Two of these fix the steel blade of a pair of pruning shears permanently into its aluminium handle, so 400,000 are needed a year.

- Stack, front to rear: 3.5 mm of aluminium, then 3 mm of hardened steel. Both have a 4.2 mm hole.
- In front, the flat around the hole is only 5.8 mm across before the handle's shoulder falls away. The head shows, and the palm may touch it.
- At the rear, the blade's edge is 4.1 mm from the hole's centre.
- A hard squeeze puts an estimated 1.6 kN of shear on one fastener, in either direction.
- The joint must not loosen over years of cutting outdoors, and must not crack the aluminium when it is closed.

Any play in the holes would grow with each cut, so the fastener has to fill them. A soft C10C steel rivet does that: it goes in at 4 mm and swells to 4.2 mm as its tail is upset. Cold heading suits this number, and blackening gives some protection with oil.

At 4.2 mm the section is 13.9 mm², so 1.6 kN gives about 115 MPa in shear.

The made head sits on the aluminium. It is 5.7 mm across, to stay on the 5.8 mm flat, and 1.2 mm high with a rounded rim for the palm. The tail is formed against the hardened steel, which can take the upsetting force better than the casting. It ends up 6 mm across and 1.6 mm high, inside the blade's edge.

CAD program (CadQuery, mm):

```python
"""Rivet. As set: the shank has swollen to fill its holes."""

import cadquery as cq

BLADE_T = 3
RIVET_HOLE = 4.2
RIVET_HEAD_D, RIVET_HEAD_H = 5.7, 1.2
RIVET_TAIL_D, RIVET_TAIL_H = 6, 1.6  # the upset head
MID = -4
HALF = 7.5
FRONT = MID + HALF

tail = (
    cq.Workplane("XY", origin=(0, 0, -BLADE_T))
    .circle(RIVET_TAIL_D / 2)
    .extrude(-RIVET_TAIL_H)
    .faces("<Z")
    .edges()
    .fillet(0.6)
)
shank = (
    cq.Workplane("XY", origin=(0, 0, -BLADE_T))
    .circle(RIVET_HOLE / 2)
    .extrude(BLADE_T + FRONT)
)
head = (
    cq.Workplane("XY", origin=(0, 0, FRONT))
    .circle(RIVET_HEAD_D / 2)
    .extrude(RIVET_HEAD_H)
    .faces(">Z")
    .edges()
    .fillet(0.5)
)
rivet = tail.union(shank).union(head)

result = rivet
```
